The cell's safety and control gear needs a housing on the outside wall, closed against weld dust. This note covers the body; the door is separate.

Datum is the middle of the back, x to the right. The gear sits on a plate 450 × 520 × 4 mm centred at (0, 25), 12 mm off the back, and the deepest device stands 115 mm in front of the plate. With the plate it weighs about 12 kg. Two M6 screws hold the foot of the body to the wall at (±205, −270); brackets to be welded on behind carry the top. Nine cables come in from below through M20 glands, whose nuts are 24 mm across flats. The door hinges on the left, with tapping screws at heights ±80 and ±240, 14 mm behind the hinge pin, which lies 1.1 mm in front of the mouth. Two clamps hold it on the right, 18 mm behind the mouth, at −228 and 212. 60 a year.

Back, stand-off, plate and deepest device add up to 2 + 12 + 4 + 115 = 133 mm. I make the body 160 deep, which leaves 27 mm in front for wires and a sealing flange. Width and height are 510 × 610, so the plate has cable space round it, most of it at the bottom where the cables enter.

The body is one blank of 2 mm DC01, laser-cut and folded up on four sides. The four corners are then welded to keep dust out, and ground back to a small flat that breaks both edges. A body from separate walls would add about 2.2 m of weld round the back.

The nine gland holes are 20.3 mm, in one row at 50 mm pitch, 40 mm from the back. A 24 mm nut is under 28 across its corners, so a spanner still fits between neighbours. Hinge and clamp holes are 3.8 mm pilots for tapping screws, cut with the blank.

CAD program (CadQuery, mm):

```python
"""Cabinet."""

import math
import cadquery as cq

SHEET = 2
EDGE_BREAK = 0.3  # ground off the cut edges that a hand meets
GLAND_HOLE = 20.3
CABINET_W = 510
CABINET_H = 610
CABINET_D = 160
CLEAR = {3: 3.4, 4: 4.5, 5: 5.5, 6: 6.6, 8: 9, 10: 11, 12: 13.5, 16: 17.5}  # ISO 273
TAPPING_PILOT = 3.8

SETBACK = 2 * SHEET  # each folded edge lies back by its bend
SHORT = 1  # the bends stop short of the flat face's corners
WING = 2.7  # a tray's rims reach on so far, and all but meet at their inner edges
CORNER_FLAT = 2 * SHEET + 1 - WING + EDGE_BREAK  # from a tray's corner to where its broken edges end


def rim(w, h, depth):
    """The bend and the upturned wall on the -y edge of a tray."""
    y, bend_w = -h / 2, w - 2 * (SETBACK + SHORT)
    outer, inner = SETBACK * (1 - math.sqrt(0.5)), SETBACK - SHEET * math.sqrt(0.5)
    bend = (
        cq.Workplane("YZ")
        .moveTo(y + SETBACK, 0)
        .threePointArc((y + outer, outer), (y, SETBACK))
        .lineTo(y, SETBACK + 1)
        .lineTo(y + SHEET, SETBACK + 1)
        .lineTo(y + SHEET, SETBACK)
        .threePointArc((y + inner, inner), (y + SETBACK, SHEET))
        .close()
        .extrude(bend_w / 2, both=True)
    )
    wall = (
        cq.Workplane("XY", origin=(0, y + SHEET / 2, SETBACK + 1))
        .box(bend_w + 2 * WING, SHEET, depth - SETBACK - 1, centered=(True, True, False))
    )
    return bend.union(wall)


def tray(w, h, depth):
    """A sheet with all four edges turned up, and their outer top edges broken."""
    body = cq.Workplane("XY").box(w - 2 * SETBACK, h - 2 * SETBACK, SHEET, centered=(True, True, False))
    for angle in (0, 90, 180, 270):
        side = rim(h, w, depth) if angle % 180 else rim(w, h, depth)
        body = body.union(side.rotate((0, 0, 0), (0, 0, 1), angle))
    return (
        body.faces(">Z").edges()
        .filter(lambda e: abs(e.Center().x) > w / 2 - 0.01 or abs(e.Center().y) > h / 2 - 0.01)
        .chamfer(EDGE_BREAK)
    )


CABINET_FEET, CABINET_LOW = (-205, 205), -270
LATCH_YS = (-228, 212)
GLAND_XS = range(-200, 201, 50)
GASKET_T = 2.2
HINGE_SCREWS = (-240, -80, 80, 240)
HINGE_SCREW_OUT = 14


def make_cabinet():
    """Its four corners are welded, and ground back to a flat that breaks both walls' edges."""
    feet = (
        cq.Workplane("XY")
        .pushPoints([(x, CABINET_LOW) for x in CABINET_FEET])
        .circle(CLEAR[6] / 2)
        .extrude(SHEET)
    )
    glands = (
        cq.Workplane("XZ", origin=(0, -CABINET_H / 2, 0))
        .pushPoints([(x, 40) for x in GLAND_XS])
        .circle(GLAND_HOLE / 2)
        .extrude(-2 * SHEET)
    )
    latches = (
        cq.Workplane("YZ", origin=(CABINET_W / 2, 0, 0))
        .pushPoints([(y, CABINET_D - 18) for y in LATCH_YS])
        .circle(TAPPING_PILOT / 2)
        .extrude(-2 * SHEET)
    )
    hinges = (
        cq.Workplane("YZ", origin=(-CABINET_W / 2, 0, 0))
        .pushPoints([(y, CABINET_D + GASKET_T / 2 - HINGE_SCREW_OUT) for y in HINGE_SCREWS])
        .circle(TAPPING_PILOT / 2)
        .extrude(2 * SHEET)
    )
    return (
        tray(CABINET_W, CABINET_H, CABINET_D)
        .cut(feet)
        .cut(glands)
        .cut(latches)
        .cut(hinges)
        .edges("|Z")
        .filter(lambda e: abs(e.Center().x) + abs(e.Center().y) > (CABINET_W + CABINET_H) / 2 - CORNER_FLAT)
        .chamfer(EDGE_BREAK)
    )


result = make_cabinet()
```
